A toy crawler's upper suspension link ends in a ball on top of each axle, and this cap keeps the ball in its seat. Two per car make 400,000 a year.

Take the ball's centre as datum, with the link leaving toward +y and z up, in mm. The ball is 6 in diameter. The axle housing forms the lower half of the seat, up to z 0. At x ±6.2 it has screw pilots for 2.2 mm tapping screws, each inside a tapered collar 3.4 across and 0.8 high.

The link's neck is 3.7 thick at the ball and grows to 4.5 at 9.5 out. It rises up to 31 degrees above the joint plane when the axle hangs, which it does level. The axle rolls up to 15 degrees each way about y, but only as it lifts: at full roll the link has come down to about 11 degrees or less.

When the drive stalls, 15 N come along the link, either way, and a knock on a wheel brings 20 N sideways. Dust falls on it from above.

The steep link decides the shape. At 31 degrees the neck would run into a closed dome, so the cap is slotted right through toward +y, with flaring sides. The rest of the dome still wraps the ball on three sides.

The socket is 6.2 mm, which gives 0.2 mm of play. The dome rises to 4.4 mm and leaves 1.3 mm of plastic over the ball. A 15 N pull at 31 degrees lifts the ball with about 8 N, shared by two screws.

The sideways 20 N should not be left to screws in clearance holes. The housing's tapered collars therefore enter matching seats in the 2 mm plate and locate the cap as it is tightened.

ABS is stiff enough and is moulded in a plain two-part tool. Socket, slot and collar seats all open downward or straight through, so no slides are needed.

CAD program (FreeCAD, mm):

```python
"""Top cap. Stands above the ball's centre; the link leaves toward +y."""

import FreeCAD as App
import Part
from FreeCAD import Vector
from math import acos, cos, hypot, radians, sin, tan

DRAFT = 1
FIT = 0.2
SPIGOT = (3.4, 0.8)
CLEAR = 2.4
LINK_BALL = 6
SOCKET_D = 8.8
TOP_SPAN = 6.2
TOP_PLATE = 2
SIDES = (1, -1)


def cap_outline(span, z, inset=0):
    """The outline of three circles in a row, each joined to the next by tangents."""
    off = acos((SOCKET_D - 5.6) / 2 / span)
    c, s = cos(off), sin(off)
    big, small = SOCKET_D / 2 - inset, 5.6 / 2 - inset
    x0, y0 = big * c, big * s
    x1, y1 = span + small * c, small * s
    p = [Vector(x, y, z) for x, y in (
        (x0, -y0), (x1, -y1), (x1, y1), (x0, y0),
        (-x0, y0), (-x1, y1), (-x1, -y1), (-x0, -y0))]
    return Part.Wire([
        Part.LineSegment(p[0], p[1]).toShape(),
        Part.Arc(p[1], Vector(span + small, 0, z), p[2]).toShape(),
        Part.LineSegment(p[2], p[3]).toShape(),
        Part.Arc(p[3], Vector(0, big, z), p[4]).toShape(),
        Part.LineSegment(p[4], p[5]).toShape(),
        Part.Arc(p[5], Vector(-span - small, 0, z), p[6]).toShape(),
        Part.LineSegment(p[6], p[7]).toShape(),
        Part.Arc(p[7], Vector(0, -big, z), p[0]).toShape(),
    ])


def neck_way(z, grow=0, reach=8):
    """The flared slot in which a link's neck swings."""
    flare = reach / 9 / (reach - 1)
    near, far = 1 - grow, reach + grow
    w0, w1 = [1.85 + (y - 1) * flare + grow * hypot(1, flare) for y in (near, far)]
    points = [(w0, near), (w1, far), (-w1, far), (-w0, near), (w0, near)]
    return Part.makePolygon([Vector(x, y, z) for x, y in points])


slope = tan(radians(DRAFT))

plate = Part.makeLoft([cap_outline(TOP_SPAN, 0), cap_outline(TOP_SPAN, TOP_PLATE, TOP_PLATE * slope)], True, True)

profile = [(0, 1), (4.1, 1), (3.8, 2.8), (2.2, 4.4), (0, 4.4), (0, 1)]
dome = Part.Face(Part.makePolygon([Vector(r, 0, z) for r, z in profile]))
dome = dome.revolve(Vector(0, 0, 0), Vector(0, 0, 1), 360)

cap = plate.fuse(dome).removeSplitter()
cap = cap.cut(Part.makeSphere((LINK_BALL + FIT) / 2))
cap = cap.cut(Part.makeLoft([neck_way(0), neck_way(5, 5 * slope)], True, True))

# Screw holes, and the seats that take the tapered collars round them
seat_r, seat_high = (SPIGOT[0] + 0.1) / 2, SPIGOT[1] + 0.1
for side in SIDES:
    at = Vector(side * TOP_SPAN, 0, 0)
    cap = cap.cut(Part.makeCylinder(CLEAR / 2, TOP_PLATE, at))
    cap = cap.cut(Part.makeCone(seat_r, seat_r - seat_high * tan(radians(15)), seat_high, at))

result = cap
Part.show(result)
```
